One arm, alike on both legs, joins a powered hip to the free sideways hinge above it. Take the joint's axis and the arm's face toward the wearer as datums.

- Drive: a steel hexagon, 14.04 mm across flats, pressed in. A bearing's inner ring stops the arm 14 mm outboard of the datum face.
- The thigh link's eye, 33 mm in radius, turns 11 mm outboard of that face.
- Hinge: a front-to-back axis 76 mm above the joint and 16 mm outboard. Two bushes, 13 mm outside and 10 mm long under a 1 mm flange, go in a fork slot 32.2 mm wide. The fork's stops need a flat 14 mm below the hinge axis.
- A stop block on the thigh, at 33 to 43 mm radius and reaching in to 3 mm from the datum face, is centred 50 degrees behind the thigh's line and is 24 degrees wide. It must be met at 20 degrees backward.
- A forward stop is held on the front by two M4 screws, 53 mm above the axis, 6 and 28 mm outboard.
- A guard over the stop block's track is held on the datum face by two M3 screws, level with the axis, 19 mm before and behind it.
- Torque reaches 54 N m.
- Ten a year.

The arm begins as a 10 mm cheek, which leaves 1 mm to the turning link. Round the hexagon a 22 mm boss runs on to the bearing ring, so the hexagon's hole is 14 mm long. Pressing in 0.04 mm over 14 mm can stretch the boss by up to 0.04 / 14 × 71,000 = 200 MPa before any torque. That is why the arm is 7075-T6.

Above the eye a block reaches outward, starting 46 mm from the axis, 13 mm clear of the link. It carries a 22 × 30 mm tongue for the bushes, and its top is the flat for the sideways stops.

The cheek's shoulders stand 82 degrees either side of the downward line: 50 to the stop's middle, 12 to its edge and 20 of travel. Both shoulders, and M4 threads in front and rear, let one piece suit either leg.

It is milled from plate and the hexagon is broached. Through the pocket below the block, 54,000 / 3,250 is 17 MPa.

CAD program (CadQuery, mm):

```python
"""Hip arm. The origin is on the joint's axis, 23 mm outboard of the face toward the wearer; X points outward and Z down."""

from math import cos, radians, sin
import cadquery as cq

HIP_RANGE = (-20, 110)  # from upright
PITCH = {2.5: 0.45, 3: 0.5, 4: 0.7, 5: 0.8, 6: 1.0}
CORNER_R = 4.2
INNER_BEARING_X = -9
CHEEK_X, CHEEK_T, CHEEK_HUB_R, BOSS_D, RECESS_D, RECESS_DEPTH = -23, 10, 28, 22, 49, 5
HEX_AF = 14
STOP_ANGLE = 50
STOP_HALF = 12
STOP_R = 43
GUARD_SCREWS = [(-19, 0), (19, 0)]
HINGE_X = -7
HINGE_Z = 76
HINGE_STOP = 14
BLOCK_X = (-26, 12)
BLOCK_HALF = 25
LOWER_BLOCK_Z = 46
TONGUE_HALF = 15
TONGUE_T = 22
BUSH_D = 13
HIP_STOP_SCREWS = [(-17, 53), (5, 53)]


def across(x):
    """The plane square to the joint axis at x, facing outward."""
    return cq.Workplane("YZ", origin=(x, 0, 0))


def rim(r, angle):
    """(y, z) at radius r, angle degrees from +Z toward +Y."""
    return r * sin(radians(angle)), r * cos(radians(angle))


def mirrored(half):
    """A symmetric outline from its right half, given from the bottom up."""
    return half + [(-u, v) for u, v in reversed(half) if u]


def tap_blind(plane, points, d, depth):
    """Tapped holes into the material behind the plane, with the tap drill's run-out."""
    return (
        plane.pushPoints(points).circle(d / 2).extrude(-depth)
        .pushPoints(points).circle((d - PITCH[d]) / 2).extrude(-(depth + 2.5 * PITCH[d]))
    )


HIP_SHOULDER = STOP_ANGLE + STOP_HALF - HIP_RANGE[0]
BOTTOM = HINGE_STOP - HINGE_Z

outline = mirrored([(BLOCK_HALF, BOTTOM), (BLOCK_HALF, -28), (42, -6), rim(STOP_R, HIP_SHOULDER), (0, 0)])

# A cheek on a hexagon, with a block that reaches outward beyond the link's eye.
arm = (
    across(CHEEK_X)
    .circle(CHEEK_HUB_R)
    .extrude(CHEEK_T)
    .union(across(CHEEK_X).polyline(outline).close().extrude(CHEEK_T))
    .edges("|X")
    .filter(lambda e: e.Center().z > BOTTOM + 1)
    .fillet(CORNER_R)
)
arm = (
    arm.cut(across(CHEEK_X + CHEEK_T).circle(RECESS_D / 2).extrude(-RECESS_DEPTH))
    .union(across(CHEEK_X).circle(BOSS_D / 2).extrude(INNER_BEARING_X - CHEEK_X))
    .union(
        across(CHEEK_X)
        .center(0, (BOTTOM - LOWER_BLOCK_Z) / 2)
        .rect(2 * BLOCK_HALF, -LOWER_BLOCK_Z - BOTTOM)
        .extrude(BLOCK_X[1] - CHEEK_X)
    )
    .cut(across(CHEEK_X).polygon(6, HEX_AF / cos(radians(30))).extrude(INNER_BEARING_X - CHEEK_X))
    .cut(across(CHEEK_X).pushPoints(GUARD_SCREWS).circle(3 / 2).extrude(CHEEK_T - RECESS_DEPTH))
)

# lightening pocket
pocket = (
    across(CHEEK_X + CHEEK_T)
    .center(0, -36)
    .rect(38, 14)
    .extrude(-RECESS_DEPTH)
    .edges("|X")
    .fillet(CORNER_R)
)
arm = arm.cut(pocket)

tongue = (
    cq.Workplane("XY", origin=(HINGE_X, 0, BOTTOM))
    .rect(TONGUE_T, 2 * TONGUE_HALF)
    .extrude(-(HINGE_STOP + TONGUE_T / 2))
)
bush = cq.Workplane("XZ", origin=(HINGE_X, 0, -HINGE_Z)).circle(BUSH_D / 2).extrude(TONGUE_HALF, both=True)
arm = arm.union(tongue).cut(bush)

hip_stop_taps = tap_blind(
    cq.Workplane("XZ", origin=(0, -BLOCK_HALF, 0)), [(x, -z) for x, z in HIP_STOP_SCREWS], 4, 12
)
arm = arm.cut(hip_stop_taps).cut(hip_stop_taps.mirror("XZ"))

result = arm
```
